Four supports hold the mounting panel inside a mist collector's control box. They stand on the inside of the box's 2 mm steel back, at the corners of a rectangle 310 x 680 mm. The panel is 5 mm thick and is fixed from the front by M6 x 12 screws, since the back can't be reached. Screw tips stand out up to 2 mm behind it. Panel and equipment weigh about 20 kg, or 50 N on each support. The panel must be earthed through its supports after the box is painted. At 80 boxes a year, 320 are needed.

The screw goes in from the front only, so the support itself carries the thread. It is a plain round boss of S235, 16 mm across and 10 high, drilled and tapped M6 right through, and parted from bright bar on the lathe.

The 10 mm height keeps the panel's screw tips 8 mm clear of the box's back. It also suits the screw: of its 12 mm, 5 lie in the panel and 7 in the thread.

The 16 mm diameter leaves a 5 mm wall round the thread for the weld to the thin back. Face and thread are masked when the box is painted, so that the panel meets bare steel and is earthed.

The part in OpenSCAD (millimetres):

```openscad
// Panel boss.

$fn = 96;

M6 = 6;
PANEL_BOSS = 16;
PANEL_STAND = 10;
PANEL_SCREW = M6;

eps = 0.01;

d = PANEL_BOSS;
bore = PANEL_SCREW;
height = PANEL_STAND;

difference() {
    cylinder(d = d, h = height);
    translate([0, 0, -eps])
        cylinder(d = bore, h = height + 2 * eps);
}
```
